- Front piece of an aircraft vacuum transducer. It hangs the unit on its vacuum hose and leads two air paths to a sensor.
- Datum: the shoulder that meets a 25.4 mm case sleeve (seat bore 23.8, 6.5 deep). Forward is positive.
- Vacuum hose: AS4395 size 4 male flare end, on the axis, facing forward. Nut torque 7 N m, held by a 22.2 mm spanner; 0.8 mm lockwire.
- Sensor header on the axis: flange 11.95 x 0.8, rear face at -5; body 11 mm, ending at +4. A 9.8 x 0.38 filter lies ahead of it.
- Reference fitting: 9.95 mm foot, square to the axis at +7, its end 10.4 mm from the axis on a second such filter.
- Reference stub: 2.95 mm, 8.5 mm off axis on the fitting's side, from -9 to -3.
- A 22.1 mm insulating ring rests at -5.
- Loads: 68 kPa suction; 11.1 N m bending at the hose port's root.
- 1,000 a year; everything sealed for life.

The two air paths must stay apart and every joint must last unopened, so the body is 316L, which takes laser welds.

It is turned from both ends, and the hexagon and side socket are milled. Port and hexagon are one piece, so the vacuum hose's torque crosses no weld. The lockwire hole, 1.2 mm, runs through a corner of the hexagon.

The port's thread relief is 9.2 mm outside and 4.4 inside: 11,100 N mm / 72 mm³ = 154 MPa. That is close to the 170 MPa yield of annealed 316L and needs a test.

The seats for the header and the filter ahead of it are stepped bores on one axis. Reference air enters a 3 mm cross drilling that stops 5.5 mm short of the vacuum bore, and a 1.5 mm passage leads it back to the stub's seat. The narrowest wall between the stub's seat and the header's is 1 mm.

A 23.75 mm spigot, 6 mm long, centres the sleeve and puts the insulating ring 5 mm from the weld seam.

The part in OpenSCAD (millimetres):

```openscad
// Port body.

$fn = 96;
eps = 0.01;

SLIP = 0.05;  // play of a spigot in its seat
EDGE = 0.3;  // usual chamfer
SEAM_EDGE = 0.15;  // chamfer at a weld seam
CASE_D = 25.4;
ROUND_L = 19.5;
HEX_L = 8;
HEX_AF = 22.2;
HEX_CHAMFER = 0.6;
HEX_RUNOUT = 0.6;  // the shoulder's chamfer runs out in the hexagon's corners
LOCKWIRE_D = 1.2;
LOCKWIRE_R = 10;
SEAT_D = 23.8;
SPIGOT_L = 6;
PORT_D = 11.11;
PORT_L = 14;
PORT_BORE = 4.4;
FLARE_ANGLE = 37;
FLARE_TIP_D = 4.9;
FLARE_D = 9.1;
FLARE_NOSE_L = 3.4;
PORT_RELIEF_D = 9.2;
PORT_RELIEF_L = 2;
PORT_LEAD = 1;
// the side fitting's socket and foot
SIDE_Z = 7;
SIDE_R = 10;
FOOT_D = 10;
FOOT_L = 6;
RECESS_D = 22.3;
RECESS_L = 1;
BORE_D = 3;
// the header hangs by its flange, flush with the recess
HEADER_D = 11;
HEADER_L = 9;
HEADER_PLAY = 0.2;
HEADER_FLANGE_D = 12;
HEADER_FLANGE_T = 0.8;
HEADER_BORE = 7.4;
FILTER_SEAT_L = 0.4;
PLENUM_L = 1;
TUBE_SPAN = 8.5;
STUB_D = 3;
STUB_SEAT_L = 2;
PASSAGE_D = 1.5;
HEX_END = ROUND_L + HEX_L;
RECESS_Z = RECESS_L - SPIGOT_L;
FILTER_Z = RECESS_Z + HEADER_L;
PLENUM_Z = FILTER_Z + FILTER_SEAT_L;
CROSS_L = SIDE_R - TUBE_SPAN + PASSAGE_D;
PASSAGE_L = SIDE_Z - RECESS_Z;
PORT_THREAD = [PORT_RELIEF_L, PORT_L - FLARE_NOSE_L];

// A length of one diameter with its two chamfers, as [diameter, z] corners.
function land(d, z0, z1, start = 0, end = 0) = [
    if (start > 0) [d - 2 * start, z0],
    [d, z0 + start],
    [d, z1 - end],
    if (end > 0) [d - 2 * end, z1]
];

function flare_end(z) =
    let (
        start = PORT_THREAD[0],
        end = PORT_THREAD[1],
        cone = (FLARE_D - FLARE_TIP_D) / 2 / tan(FLARE_ANGLE)
    )
    concat(
        land(PORT_RELIEF_D, z, z + start),
        land(PORT_D, z + start, z + end - PORT_LEAD),
        land(FLARE_D, z + end, z + PORT_L - cone),
        [[FLARE_TIP_D, z + PORT_L]]
    );

BODY_OUT = concat(
    land(SEAT_D - SLIP, -SPIGOT_L, 0, EDGE),
    land(CASE_D, 0, ROUND_L, SEAM_EDGE, EDGE),
    land(CASE_D, ROUND_L + HEX_RUNOUT, HEX_END - HEX_CHAMFER),
    [[HEX_AF - EDGE, HEX_END]],
    flare_end(HEX_END)
);
BODY_SEATS = concat(
    land(RECESS_D, -SPIGOT_L, RECESS_Z),
    land(HEADER_FLANGE_D, RECESS_Z, RECESS_Z + HEADER_FLANGE_T),
    land(HEADER_D + HEADER_PLAY, RECESS_Z + HEADER_FLANGE_T, FILTER_Z),
    land(FOOT_D, FILTER_Z, PLENUM_Z),
    land(HEADER_BORE, PLENUM_Z, PLENUM_Z + PLENUM_L)
);
BODY_IN = concat(
    BODY_SEATS,
    land(BORE_D, PLENUM_Z + PLENUM_L, ROUND_L),
    land(PORT_BORE, ROUND_L, HEX_END + PORT_L)
);

// The section between two profiles.
module half_section(outside, inside) {
    corners = concat(outside, [for (i = [len(inside) - 1 : -1 : 0]) inside[i]]);
    polygon([for (c = corners) [c[0] / 2, c[1]]]);
}

module body() {
    difference() {
        rotate_extrude() half_section(BODY_OUT, BODY_IN);

        // hexagon
        translate([0, 0, ROUND_L])
            linear_extrude(HEX_L + eps)
                difference() {
                    circle(r = CASE_D);
                    circle(d = HEX_AF / cos(30), $fn = 6);
                }

        // lockwire hole
        translate([-LOCKWIRE_R, 0, ROUND_L + HEX_L / 2])
            rotate([90, 0, 0])
                cylinder(d = LOCKWIRE_D, h = 2 * CASE_D, center = true);

        // socket for the side fitting
        translate([SIDE_R, 0, SIDE_Z])
            rotate([0, 90, 0])
                cylinder(d = FOOT_D, h = FOOT_L);

        // cross drilling
        translate([SIDE_R - CROSS_L, 0, SIDE_Z])
            rotate([0, 90, 0])
                cylinder(d = BORE_D, h = CROSS_L + eps);

        // the stub's seat, and the passage that meets the cross drilling
        translate([TUBE_SPAN, 0, RECESS_Z]) {
            translate([0, 0, -eps]) cylinder(d = STUB_D, h = STUB_SEAT_L + eps);
            cylinder(d = PASSAGE_D, h = PASSAGE_L);
        }
    }
}

body();
```
